Design the plate that closes a toy robot's foot from below and joins roller axle and gear case into one unit before the foot is shut round them. Heights are from the floor, lengths backward from the front axle, widths from the foot's middle.

The front axle is 3.5 mm thick, at height 10.5. Its 21 mm rollers start 12 mm out. The gear case spans −0.8 to 15.3 mm across and 18 to 73 mm in length, and dips below the plate at the rear. Ahead of that dip, up to length 54, its underside is at height 9.5. Its motor and axle sleeve stand out past −0.8 mm, and reach down to height 9.0. Its front wall's top edge is at height 27.7, and its rear wall has a ledge at 17.5. The 24 mm wheels, already mounted, lie at length 64, from 15.9 to 21.5 mm out. The foot's ribs, at 23 and 44 mm, have slots from height 7.25 to 9.0 that end 25.65 mm out. The foot itself carries the axle's ends. 200,000 a year.

I let the plate snap on, which saves screws. It is moulded in ABS, which bends enough for hooks.

It is 1.6 mm thick, 94 mm long and 51 mm wide, and its edges lie in the foot's slots. It goes on from below over finished wheels, so their windows clear the full tyre radius by 0.4 mm. One of the windows also lets the rear of the gear case through. The plate's two rear corners lie 22.5 mm out, where the foot has room, and leave 1.6 mm of plate at the outer rear corner of each wheel window. With corners 19 mm out only 0.2 mm would be left, which won't fill reliably and would crack.

Two hooks, 1.3 mm thick, grip the case: a tall one over its front wall and a short one on the rear ledge, each with 0.5 mm of catch. The short one bends most: 1.5 × 1.3 × 0.5 / 8.8² = 1.3% strain, once. A pad under the case and a guide beside it steady the grip.

The front axle is threaded under two hoods with 0.25 mm of play. They only keep it in place until the foot takes its ends. Openings through the plate under hoods and hooks let a plain two-part tool form them.

CAD program (CadQuery, mm):

```python
"""Sole. Closes the foot round the wheels. It snaps on the gear case and keeps the front axle, so that all go into the foot as one;
its edges then lie in slots of both halves of the foot. The origin is on the plate's underside, 7.3 mm over the floor and
32 mm behind the front axle; Y runs backward and Z up. Outlines in (y, z), such as the gear case's, count z from the floor."""

import math
import cadquery as cq

C = "curve"


def both(half):
    """A symmetric outline from its right half."""
    return (*half, *((-x, y) for x, y in reversed(half)))


def box(x0, y0, x1, y1):
    """A rectangle as an outline."""
    return (x0, y0), (x1, y0), (x1, y1), (x0, y1)


def polar(at, radius, angle):
    return at[0] + radius * math.cos(math.radians(angle)), at[1] + radius * math.sin(math.radians(angle))


WALL, RIB, DRAFT = 1.8, 1.4, 1.2
PLAY = 0.25
SNUG = 0.1
SHUT_OFF = 4
SOLE = both(((13, -46.5), (22.5, -40), (22.5, -14), (25.5, -12), (25.5, 42), (22.5, 47.5)))  # (x, y); the rear corners leave 1.6 mm of plate outside the wheel windows
SOLE_AT = 7.3
SOLE_T = 1.6
HOOD_X, HOOD_W, HOOK_X, HOOK = 8, 3, 7, (1.3, 6)  # the sole's hoods over the front axle, and its hooks (thick, wide) on the gear case
WHEEL_D = 24
WHEEL_W = 5.6
WHEEL_H = 15.9
ROLLER_D = 21
ROLLER_H = 12
AXLE_D = 3.5
REAR_AXLE, FRONT_AXLE = (32, WHEEL_D / 2), (-32, ROLLER_D / 2)
CASE = ((-14, 9.5), (22.5, 9.5), (24, 3, C), (32, 3), (41, 3, C), (41, 12), (41, 17.5), (39.8, 17.5), (32, 27.7), (-14, 27.7))
CASE_T = 1.6
CASE_H = 13.7
MOTOR_PLAY = 0.2
BARB = 0.5


def grown(points, by):
    """An outline moved outward all round."""
    flat = [cq.Vector(x, y, 0) for x, y in points]
    sides = list(zip(flat, flat[1:] + flat[:1]))
    turn = math.copysign(1, sum(a.cross(b).z for a, b in sides))
    normals = [(b - a).cross(cq.Vector(0, 0, turn)).normalized() for a, b in sides]
    moved = [p + (m + n) * (by / (1 + m.dot(n))) for p, m, n in zip(flat, normals[-1:] + normals, normals)]
    return tuple((q.x, q.y) for q in moved)


def stack(*levels):
    """A ruled loft through outlines, each given as (h, outline)."""
    wires = [cq.Wire.makePolygon([cq.Vector(x, y, h) for x, y in points], close=True) for h, points in levels]
    return cq.Workplane(obj=cq.Solid.makeLoft(wires, True))


def lean(height, draft=DRAFT):
    return abs(height) * math.tan(math.radians(draft))


def prism(points, h0, h1, draft=DRAFT, true_at=None):
    """An outline drawn from h0 to h1, narrowing by the draft (widening, if that is negative)."""
    at = h0 if true_at is None else true_at
    return stack((h0, grown(points, lean(at - h0, draft))), (h1, grown(points, -lean(h1 - at, draft))))


def block(points, h, bevel, base=-1, draft=2):
    """A drafted prism with a bevelled top edge."""
    return stack(
        (base, grown(points, lean(base, draft))),
        (h - bevel, grown(points, -lean(h - bevel, draft))),
        (h, grown(points, -lean(h, draft) - bevel)),
    )


def strip(at, angle, start, end, width):
    """A rectangle that runs from start to end along a line through at."""
    return tuple(polar(polar(at, u, angle), v, angle + 90) for u, v in box(start, -width / 2, end, width / 2))


(y, _), (front, z), (thick, wide), reach = REAR_AXLE, FRONT_AXLE, HOOK, WHEEL_H + WHEEL_W + 0.8
r, axle, rear, cover = AXLE_D / 2 + PLAY, z - SOLE_AT, CASE[5][0] + SNUG, CASE_H + CASE_T + MOTOR_PLAY
plate, tyre, roller = -CASE_T / 2 - MOTOR_PLAY, WHEEL_D / 2 + 0.4, ROLLER_D / 2 + 0.5
windows = (
    box(-reach, y - tyre, 0.8 - WHEEL_H, y + tyre),
    ((plate, y - tyre), (reach, y - tyre), (reach, y + tyre), (cover - 0.5, y + tyre), (cover - 0.5, rear), (plate, rear)),
)

part = prism(SOLE, 0, SOLE_T)
for x0, x1 in ((ROLLER_H - 0.8, 30), (-30, 0.8 - ROLLER_H)):
    part = part.cut(prism(box(x0, front - roller, x1, front + roller), -1, 3, -DRAFT))
for points in windows:
    part = part.cut(prism(points, -1, 3, true_at=SOLE_T))

# The axle lies in a groove, under two hoods that the core forms through the sole
part = part.cut(prism(box(-ROLLER_H, front - r, ROLLER_H, front + r), axle - r, 3, -DRAFT))
for x in (HOOD_X, -HOOD_X):
    hood = box(x - HOOD_W / 2, front - r - WALL, x + HOOD_W / 2, front + r + WALL)
    core = box(x - HOOD_W / 2 - 0.5, front - r, x + HOOD_W / 2 + 0.5, front + r)
    part = part.union(block(hood, axle + r + RIB, 0.6, base=0.5))
    part = part.cut(prism(core, -1, axle + r, SHUT_OFF, axle + r))

# Pad, guide and hooks for the gear case
part = part.union(prism(box(1, CASE[0][0] + 4, CASE_H - 1, CASE[0][0] + 4 + RIB), 1, CASE[0][1] - SOLE_AT - MOTOR_PLAY))
part = part.union(block(box(cover, 4, cover + RIB, 12), 5, 0.5, base=1))
for wall, way, catch in ((CASE[0][0] - SNUG, -90, CASE[-1][1]), (rear, 90, CASE[6][1])):
    at = (HOOK_X, wall)
    top = catch - SOLE_AT + MOTOR_PLAY
    slant = lean(top, SHUT_OFF)
    stem = stack(
        (1, strip(at, way, -0.1, thick + 0.4, wide - 0.5 + 2.2 * slant)),
        (top, strip(at, way, -0.1, thick, wide - 0.5)),
    )
    core = prism(strip(at, way, -1.6 - slant, 0, wide + 1.2 + 2 * slant), -1, top, 0.6, top)
    barb = stack(
        (top, strip(at, way, -BARB - SNUG, thick, wide - 0.5)),
        (top + 0.4, strip(at, way, 0.02 - BARB - SNUG, thick - 0.01, wide - 0.52)),
        (top + 2, strip(at, way, 0.4, thick - 0.05, wide - 0.6)),
    )
    part = part.union(stem).cut(core).union(barb)

result = part
```
